Each time a contactor closes, its armature strikes the fixed magnet core. We want the core held firmly on its seat, yet able to give a little under the blow. Two identical pads between the core's flat back and the cover should do this.

Each pad has a pocket in the cover, 14 mm long and 9.4 mm wide with 1 mm corner radii. With the cover screwed down, the pocket's floor is 2.5 mm from the core. Together the two pads should press with about 250 N, and the core may move back by 1 mm at most before it meets the cover.

The pads sit beside a coil that is warm whenever the motor runs. In assembly they are put in the cover first, and it is then turned over on to the core, so they must not drop out. At 3,000 contactors a year we need 6,000 pads.

The pad has to be a spring and a damper in a 2.5 mm gap, which suits a plain block of rubber. It is 3 mm thick, so closing the cover squeezes it by 0.5 mm, or 17 %.

Rubber changes shape but hardly its volume, so it needs room to bulge. The pad is 9 × 9 mm with 2 mm corners and has a volume of 77.6 × 3 = 233 mm³. The pocket holds about 327 mm³, so the pad fills 71 % of it. The spare room is at its ends. A pad that filled the pocket would act like a solid block and pass the blow on to the cover.

Half of the 250 N on each pad means 125 / 77.6 = 1.6 MPa. Whether the chosen hardness gives this at 17 % is to be tested.

NBR sheet is sold in this thickness with adhesive on one face, which keeps the pad in the cover when it is turned over. A steel-rule die cuts the pads, and a square wastes little sheet.

The part in build123d (millimetres):

```python
"""Core cushion."""

from build123d import *

CUSHION_W = 9
CUSHION_T = 3


def outline(*corners):
    """A polygon; a corner (u, v, radius) is rounded."""
    if sum(a[0] * b[1] - a[1] * b[0] for a, b in zip(corners, corners[1:] + corners[:1])) < 0:
        corners = corners[::-1]
    with BuildSketch() as sketch:
        Polygon(*[corner[:2] for corner in corners], align=None)
        for u, v, *radius in corners:
            if radius and radius[0]:
                fillet(sketch.vertices().sort_by_distance((u, v, 0))[0], radius[0])
    return sketch.sketch


def rect(u0, u1, v0, v1, radius=0):
    return outline((u0, v0, radius), (u1, v0, radius), (u1, v1, radius), (u0, v1, radius))


def pad(sketch, start, end, on=Plane.XY, draft=0, mode=Mode.ADD):
    """Extrudes a sketch between two coordinates of the axis square to its plane; draft narrows it toward the end."""
    if on == Plane.XZ:
        start, end = -start, -end
    prism = extrude(sketch, abs(end - start), taper=draft, mode=Mode.PRIVATE)
    add(on.offset(start).location * (prism if end > start else prism.mirror(Plane.XY)), mode=mode)


with BuildPart() as cushion:
    pad(rect(-CUSHION_W / 2, CUSHION_W / 2, -CUSHION_W / 2, CUSHION_W / 2, 2), 0, CUSHION_T)

result = cushion.part
```
